- Long side of a field robot's rear chassis, needed left and right: 20 a year.
- Datum: wheel axle; y forward, z up, in mm.
- Outside, a wheel motor seats at 0, 0: 110 pilot, four M12 screws on a 147.6 circle at 45°. They thread into a 138 square pad inside.
- Welded neighbours: floor at z −118; cross walls at y −305, −90 to −82 and 345 to 365; a tank's lid with its top at z 70, from y −305 to −82; cover with its top at z 130, y 125 to 345; shelf rail with its top at z 295, y −220 to 240; outside, a fender of 289 outer radius about the axle.
- Inside, a 256 mm round engine housing (centre z 235, 134 from the wall's inner face) ends at y −232 and shakes by 3 mm.
- Fitters reach the hoses above the motor from the wheel side.
- Load: 3.8 kN upward, 73 outboard of the motor's seat; 400 N·m about the axle.
- Liquid fertiliser wets the inner face.

The wall joins wheel, floor and shelf in one plane, so it is a flat 8 mm plate, laser-cut. 5052 aluminium welds well and stands the fertiliser. With no bends or countersinks, the same piece serves both sides.

The motor's torque puts 400 / (4 × 0.0738) = 1.4 kN on each screw, and the overhung wheel load adds about 1.3 kN of pull. The plate is clamped between motor and pad, and needs no thread of its own. Its 110.5 mm opening clears the pilot.

The top edge lies at z 295, level with the rail. Behind y −206 it drops in steps that stay about 4 mm or more outside the fender, which leaves a weld seam there and about 16 mm to the engine housing. Ahead of y 255 it is only as high as the cover.

A 150 × 60 mm hole, centred 170 mm above the axle, lets a hand in to the hoses. Its corners have a 20 mm radius.

The part in OpenSCAD (millimetres):

```openscad
// Rear wall. Behind the shelf its edge drops along the fender, to leave the engine room to shake.
//
// The origin lies on the ground, 470 ahead of the wheel axle and 270 below it.

$fn = 96;

BELLY = 148;  // ground clearance of the tanks
AXLE_Y = 470;
AXLE_Z = 270;
SKIN = 4;
WALL = 8;
FLOOR = BELLY + SKIN;
CLEAR_12 = 13.5;
TAIL_END = -775;
TAIL_TOP = 340;
SPINE_END = -105;
SPINE_TOP = 400;
SHELF_Z = 565;
MOTOR_BOLT_CIRCLE = 147.6;
MOTOR_PILOT = 110;

function unit(v) = v / norm(v);

// The arc of radius r that rounds corner p between its neighbours a and b.
function corner(a, p, b, r) =
    let (
        u = unit(a - p),
        v = unit(b - p),
        half = acos(u * v) / 2,
        centre = p + unit(u + v) * r / sin(half),
        from = p + u * r / tan(half) - centre,
        start = atan2(from[1], from[0]),
        sweep = (180 - 2 * half) * sign(cross(p - a, b - p)),
        steps = ceil($fn * abs(sweep) / 360)
    )
    [for (k = [0 : steps])
        let (t = start + sweep * k / steps)
        centre + r * [cos(t), sin(t)]];

function xy(p) = [p[0], p[1]];

// A polygon with rounded corners; a third number is that corner's own radius.
module outline(points) {
    n = len(points);
    polygon([
        for (i = [0 : n - 1])
            let (p = points[i])
            each len(p) > 2
                ? corner(xy(points[(i + n - 1) % n]), xy(p), xy(points[(i + 1) % n]), p[2])
                : [p]
    ]);
}

module rounded_rectangle(size, r) {
    offset(r = r)
        square([size[0] - 2 * r, size[1] - 2 * r], center = true);
}

module motor_opening() {
    circle(d = MOTOR_PILOT + 0.5);
    for (a = [45 : 90 : 315])
        rotate(a)
            translate([MOTOR_BOLT_CIRCLE / 2, 0])
                circle(d = CLEAR_12);
}

rotate([90, 0, 90])
    linear_extrude(height = WALL)
        difference() {
            outline([
                [TAIL_END, FLOOR],
                [SPINE_END, FLOOR],
                [SPINE_END, SPINE_TOP],
                [-215, SPINE_TOP, 10],
                [-215, SHELF_Z, 6],
                [-676, SHELF_Z, 6],
                [-676, 482, 20],
                [-724, 420, 60],
                [-760, TAIL_TOP + WALL, 6],
                [TAIL_END, TAIL_TOP + WALL]
            ]);
            translate([-AXLE_Y, AXLE_Z])
                motor_opening();
            translate([-AXLE_Y, 440])
                rounded_rectangle([150, 60], 20);  // hand hole to the hoses
        }
```
